The back of a steering ball joint has to be closed for good, and the closing piece also keeps the ball's plastic lining under pressure. Measured from the ball's centre, backward:

- The housing has a recess 30.5 mm across. Its floor is a narrow step at 10 mm, from 28.5 mm diameter outward.
- A 1 mm steel lip on the housing is folded over this part's rim and reaches 1.6 mm inward. It needs a flat face to lie on.
- The lining's floor is a sphere of 14 mm radius about the ball's centre, moulded 0.1 mm proud. This part must press it forward and stay sprung.
- Force from the lining: up to 1,000 N in service, on top of an estimated 2,500 N of preload just after closing.
- Nothing may reach further back than 20 mm.
- Road salt and water reach the outside. 60,000 are needed a year.

The lining's floor reaches 14 mm back while the step is at 10 mm, so the piece must be a dish with a flat rim. The dish has the lining's own 14 mm radius and spreads the force over the floor instead of on a ring. Its back ends at 15.5 mm, well inside the 20 mm allowed.

One thickness of 1.5 mm throughout lets it be blanked and dished from strip, the cheapest way at this number. DC01 draws easily. A restrike sets the dish, the rim is trimmed afterwards, and zinc plating protects it. The scatter of dish, lining and step can still use up the 0.1 mm by which the lining is squeezed. So once the lip is folded, a ram presses the dish forward until the ball turns at its set torque.

The rim is 30.35 mm across, which leaves 0.15 mm to drop into the recess. It is flat from about 23 mm diameter outward, so step and lip clamp it face to face. Radii of 4.5 mm inside and 3 mm outside join rim and dish about one centre, and keep the thickness even through the bend.

The model, in CadQuery:

```python
"""Cover."""

from math import acos, cos, sin
import cadquery as cq

BORE_D = 28
STEP = -10
RECESS_D = 30.5
COVER_D, COVER_T, COVER_R = RECESS_D - 0.15, 1.5, 3
COVER_BACK, DISH_R = STEP - COVER_T, BORE_D / 2
diameter = COVER_D

# The two bend radii share one centre, at this angle from the dish's axis
bend_z = COVER_BACK - COVER_R
bend_distance = DISH_R + COVER_T + COVER_R
angle = acos(-bend_z / bend_distance)
bend_x = bend_distance * sin(angle)


def dish(r, a):
    return r * sin(a), -r * cos(a)


def bend(r, a):
    return bend_x - r * sin(a), bend_z + r * cos(a)


result = (
    cq.Workplane("XZ")
    .moveTo(0, -DISH_R)
    .threePointArc(dish(DISH_R, angle / 2), dish(DISH_R, angle))
    .threePointArc(bend(COVER_R + COVER_T, angle / 2), (bend_x, STEP))
    .lineTo(diameter / 2, STEP)
    .lineTo(diameter / 2, COVER_BACK)
    .lineTo(bend_x, COVER_BACK)
    .threePointArc(bend(COVER_R, angle / 2), dish(DISH_R + COVER_T, angle))
    .threePointArc(dish(DISH_R + COVER_T, angle / 2), (0, -DISH_R - COVER_T))
    .close()
    .revolve(360, (0, 0, 0), (0, 1, 0))
)
```
